- Purpose: the outer body of a spring strut beside the calf. It joins two end plugs and keeps the spring straight.
- Lower plug: M18 x 1 thread, reaching 8 mm in from its shoulder.
- Upper plug: the same thread over its first 8 mm, then a plain skirt to 24 mm from its shoulder.
- Between the plugs' inner ends, 100 mm must remain for the spring and two pistons.
- Spring 16.4 mm outside; pistons 16.6 mm, which slide up to 17 mm.
- Axial pull of up to 240 N, at every step.
- The strut hangs on the leg, so mass counts. It gets knocked and meets sweat.
- Twenty are needed each year.

The plugs' shoulders bear on both ends, so the length is the sum of what lies inside: 8 + 100 + 24 = 132 mm.

Standard 6061 tube, 20 mm outside with a 1.5 mm wall, already has the right bore. At 17 mm it clears the pistons by 0.2 mm and the spring by 0.3 mm on each side, so the spring cannot bow far. It is also close to the core diameter of M18 x 1, so the threads are cut straight into it without boring the whole length.

The tube is sawn, then faced and threaded on the lathe at both ends. Each thread is 9 mm deep, 1 mm more than the plug, so the plug's shoulder seats before its thread runs out.

Under the thread 1 mm of wall remains: 240 / (π/4 × (20² - 18²)) = 4.0 MPa. Knocks decide the wall, not the spring. Anodising protects the outside.

The part in OpenSCAD (millimetres):

```openscad
// Strut barrel.

$fn = 96;

barrel_d = 20;
barrel_bore = 17;
barrel_l = 132;
plug_thread = 18;
plug_l = 8;
eps = 0.01;

difference() {
    cylinder(d = barrel_d, h = barrel_l);
    translate([0, 0, -eps])
        cylinder(d = barrel_bore, h = barrel_l + 2 * eps);
    for (z = [0, barrel_l])
        translate([0, 0, z])
            cylinder(d = plug_thread, h = 2 * (plug_l + 1), center = true);  // M18 x 1
}
```
